- Lower and upper floor of a round indoor robot; 2 a year, preferably to one drawing.
- Datum: plate centre, front at −x; mm. All screws are 2.18 mm.
- Both floors: posts, 4.76 mm hexagons, at (±41.3, ±41.3).
- Lower floor: wheels 42 across and 19 wide, middles at (0, ±44.5), axles 5 above the plate. Motor screws (±10.5, ±28) and 2.2 pegs (±10.5, ±21.5). Caster screws (58.3, ±6.7). Battery stop near (49.5, 29.7), adjustable.
- Upper floor: controller screws (20.1, −20.8), (−28.2, −19.6), (15, 31.2), (−13, 31.2). Battery posts (21.5, ±10.5), (58.3, 0), (37.3, −35). Leads pass near (0, 22) and (20, −40).
- Carries its share of a 500 g robot.
- Must stay inside a 150 circle.

Two flat plates a year call for laser cutting: 3 mm acrylic, with every feature a through cut. One drawing serves both floors, because the four posts lie on a square and fall on themselves after a quarter turn.

The radius is 63.5 mm. The posts' outer corners reach 58.4 + 2.75 = 61.2 mm, so they stay on the plate.

Each wheel opening is 43.4 x 21 mm. That leaves 1 mm beside the tyre. At the plate's top, 5 mm under the axle, the wheel is 40.8 mm long, so 1.3 mm is left at each end.

Screw and peg holes are mostly 2.4 mm; the caster's are 3 mm. The battery stop gets a slanted slot, 9.5 x 3.2 mm, so that its post can be set against the pack. Most of the pattern is mirrored into all four quarters; only the controller's holes aren't.

A weak place is the strip outside each wheel: 8.5 mm wide at its middle, where a small slot and hole cut it, and about 5 mm at its ends. Acrylic is brittle there.

CAD program (CadQuery, mm):

```python
"""Deck, drawn as the lower floor lies. The upper floor is the same plate turned a quarter anticlockwise, seen from above."""

import cadquery as cq

SCREW_HOLE = 2.4
WHEEL_Y = 44.5
EAR_X = 10.5
EAR_Y = 28
PEG_Y = 21.5
CASTER_X, CASTER_Y = 58.3, 6.7
DECK_R, DECK_T = 63.5, 3
POST = 41.3
SLOT_W = 3.2
WHEEL_WELL = (43.4, 21, 2)  # length, width, corner
WINDOW, WINDOW_X = (12.5, 12.6, 0.8), 22.8
SQUARE, SQUARE_AT = (6.5, 6.5, 0.8), (29.2, 47.3)
RIM_SLOT_Y = 58.3
SIDE_SLOT = (31.3, 37.3)
SLANT_SLOT, STOP_SLOT, WIRE_SLOT = (9.5, SLOT_W, -45), (49, 30.2), (39.2, 20.4)
DECK_HOLES = [
    (POST, POST, SCREW_HOLE), (CASTER_X, 0, 3), (CASTER_X, CASTER_Y, 3), (53.2, 8.4, SCREW_HOLE), (45.2, 0, SCREW_HOLE), (38.1, 0, SCREW_HOLE),
    (29.3, 29.7, SLOT_W), (27.3, 25, SLOT_W), (15.5, 24.7, SLOT_W), (0, RIM_SLOT_Y, SCREW_HOLE),
    (EAR_X, EAR_Y, SCREW_HOLE), (EAR_X, PEG_Y, SCREW_HOLE),  # a bracket's screw and peg
]
DECK_SLOTS = [
    (54.4, 16.5, 8.8, SLOT_W, 0), (*SIDE_SLOT, 9.8, SLOT_W, 0), (27, 17.8, 5.5, SCREW_HOLE, 0),
    (*STOP_SLOT, *SLANT_SLOT), (44.1, 25.3, *SLANT_SLOT), (*WIRE_SLOT, *SLANT_SLOT),
    (53.2, 0, 17, 1.6, 90), (0, RIM_SLOT_Y, 9.4, 1.6, 0),
    (35.6, 15.8, 8, 2.2, -45), (33, 0, 10, 2.2, 90),
]
BOARD_HOLES = [(13.97, 2.54), (15.24, 50.8), (66.04, 7.62), (66.04, 35.56)]
STACK_X, STACK_Y = 22.6, -34.8


def mirrored(x, y):
    """A place in one quarter of the deck with its mirror images."""
    return sorted({(sx * x, sy * y) for sx in (1, -1) for sy in (1, -1)})


BOARD_POSTS = [(STACK_X - y, STACK_Y + x) for x, y in BOARD_HOLES]

deck = cq.Workplane("XY").circle(DECK_R).extrude(DECK_T)
for (length, width, corner), places in [
    (WHEEL_WELL, mirrored(0, WHEEL_Y)),
    (WINDOW, mirrored(WINDOW_X, 0)),
    (SQUARE, mirrored(*SQUARE_AT)),
]:
    deck = deck.cut(
        cq.Workplane("XY").pushPoints(places).rect(length, width).extrude(DECK_T).edges("|Z").fillet(corner)
    )
for x, y, length, width, angle in DECK_SLOTS:
    for p in mirrored(x, y):
        turn = angle if p[0] * p[1] >= 0 else -angle
        deck = deck.pushPoints([p]).slot2D(length, width, turn).cutBlind(DECK_T)
for x, y, d in DECK_HOLES:
    deck = deck.pushPoints(mirrored(x, y)).circle(d / 2).cutBlind(DECK_T)
deck = deck.pushPoints([(y, -x) for x, y in BOARD_POSTS]).circle(SCREW_HOLE / 2).cutBlind(DECK_T)  # for the controller

result = deck
```
